Rain and hose water must stay out of an electrics box on a tracked carrier, whose lid is opened for service. The box's rim is the bare edge of 2 mm sheet, 240 by 160 mm outside. The lid's flat underside comes to rest 5.5 mm above it, with 241 mm between its side skirts. From the box's middle the lid reaches 83 mm forward; at the rear it reaches 79.5 mm, and 83 mm over its middle 196 mm. Seal this gap, with 200 sets a year.

A bare sheet edge seals best by pressing into something soft, so this is a flat frame of closed-cell foam, glued to the lid so that it comes off with it.

It is 8 mm thick and squeezed to 5.5 mm, or 31%, which takes up uneven bends and welds in the rim. The frame is one piece, because a joint at a corner is where water gets in. It is cut flat by laser; 200 a year don't call for a punching die.

The outside follows the lid, 240 mm wide, with the same step at the rear. The opening is 220 by 146 mm, so the strip is 10 mm wide along the sides, the front and the rear's middle. The front wall and the middle of the rear wall press in 3 mm from its outer edge; at the sides the wall is level with the edge and 8 mm of foam lies inside it. At the rear corners the foam ends 0.5 mm inside the wall's outer face, so 1.5 mm of the wall's thickness bears on it.

The part in CadQuery (millimetres):

```python
"""Lid gasket. Closed-cell foam at its free thickness; the rim of the box presses into it.

The origin is the box's middle and +Y is forward; z runs down from the face that is glued to the lid.
"""

import cadquery as cq

FOAM = (100, 50, 8)
BOX_W = 240
BOX_L = 160
GASKET_W = 10
LID_EAVES, LID_TAB_W = 3, 196  # at the rear the lid overhangs the box only over this middle width
LID_ENDS = (0.5 - BOX_L / 2, BOX_L / 2 + LID_EAVES)


def lid_outline(wide):
    return (
        cq.Sketch()
        .push([(0, sum(LID_ENDS) / 2)])
        .rect(wide, LID_ENDS[1] - LID_ENDS[0])
        .reset()
        .rect(LID_TAB_W, BOX_L + 2 * LID_EAVES)
        .clean()
    )


opening = (
    cq.Workplane("XY")
    .rect(BOX_W - 2 * GASKET_W, BOX_L + 2 * (LID_EAVES - GASKET_W))
    .extrude(FOAM[2])
    .edges("|Z")
    .fillet(3)
)

gasket = cq.Workplane("XY").placeSketch(lid_outline(BOX_W)).extrude(FOAM[2]).cut(opening)

result = gasket
```
